Closing the inner side of a furnace's hollow door, 490 × 394 mm, this panel keeps a fibre plug in place and lets room air circulate through the hollow from bottom to top. From the door's centre, pilots for 4.2 mm screws lie at 71.5 and 214.5 mm left and right, 187 mm up and down, and at 235 mm left and right, 0 and 158 mm up and down; the plug, 300 × 210 mm with a body 242 mm high behind, is centred 4 mm up. On the right, 196 mm out, a latch spindle lies 14 mm up and a fixed keeper 17 mm wide enters 48 mm down, and a cam 62 mm long and 44 mm wide must be fitted to the spindle from this side; 3,600 a year.

Everything the panel does is a matter of openings, so it is a flat 1.5 mm sheet of steel DC01, laser-cut and powder-coated. At 488 × 392 mm it stays 1 mm inside the door's edges.

The plug's opening is 301 × 211 mm, 0.5 mm clear all round. The plug's taller body then catches behind it by 15.5 mm at top and bottom.

One window serves both latch and keeper. It is 40 × 142 mm and reaches 42 mm above the door's centre and 100 mm below it. The keeper has 11.5 mm on each side as the door swings, and the cam goes through if it is turned about 15°.

Three slots of 78 × 5 mm below the plug and three above it pass the air. Fourteen 5 mm holes give the 4.2 mm screws some play.

CAD program (build123d, mm):

```python
"""Door liner."""

from build123d import *

WIDTH = 490
SHEET = 1.5
CLEAR = 5
CHAMBER_Z = 373
DOOR_H = 394
DOOR_Z = 369
SLOT_L, SLOT_W, SLOT_PITCH = 78, 5, 142
LINER_SCREWS = ([(i * 143, z) for i in (-1.5, -0.5, 0.5, 1.5) for z in (-187, 187)]
                + [(x, i * 158) for x in (-235, 235) for i in (-1, 0, 1)])
PLUG_W = 300
PLUG_H = 210
LATCH_X = 196


def rod(d, start, end, mode=Mode.ADD):
    """A round feature along z."""
    with Locations((0, 0, (start + end) / 2)):
        Cylinder(d / 2, abs(end - start), mode=mode)


def holes(places, d, reach=4 * SHEET):
    """Holes through the wall at each place."""
    with Locations(*places):
        rod(d, -reach, reach, Mode.SUBTRACT)


def cover(w, h, screws):
    with BuildPart() as plate:
        with BuildSketch():
            RectangleRounded(w, h, 2)
        extrude(amount=SHEET)
        holes(screws, CLEAR)
    return plate.part


with BuildPart() as liner:
    add(cover(WIDTH - 2, DOOR_H - 2, LINER_SCREWS))
    with BuildSketch():
        with Locations((0, CHAMBER_Z - DOOR_Z)):
            Rectangle(PLUG_W + 1, PLUG_H + 1)
        with GridLocations(SLOT_PITCH, 346, 3, 2):
            SlotOverall(SLOT_L, SLOT_W)
        with Locations((LATCH_X, -29)):
            RectangleRounded(40, 142, 16)
    extrude(amount=SHEET, mode=Mode.SUBTRACT)

result = liner.part
```
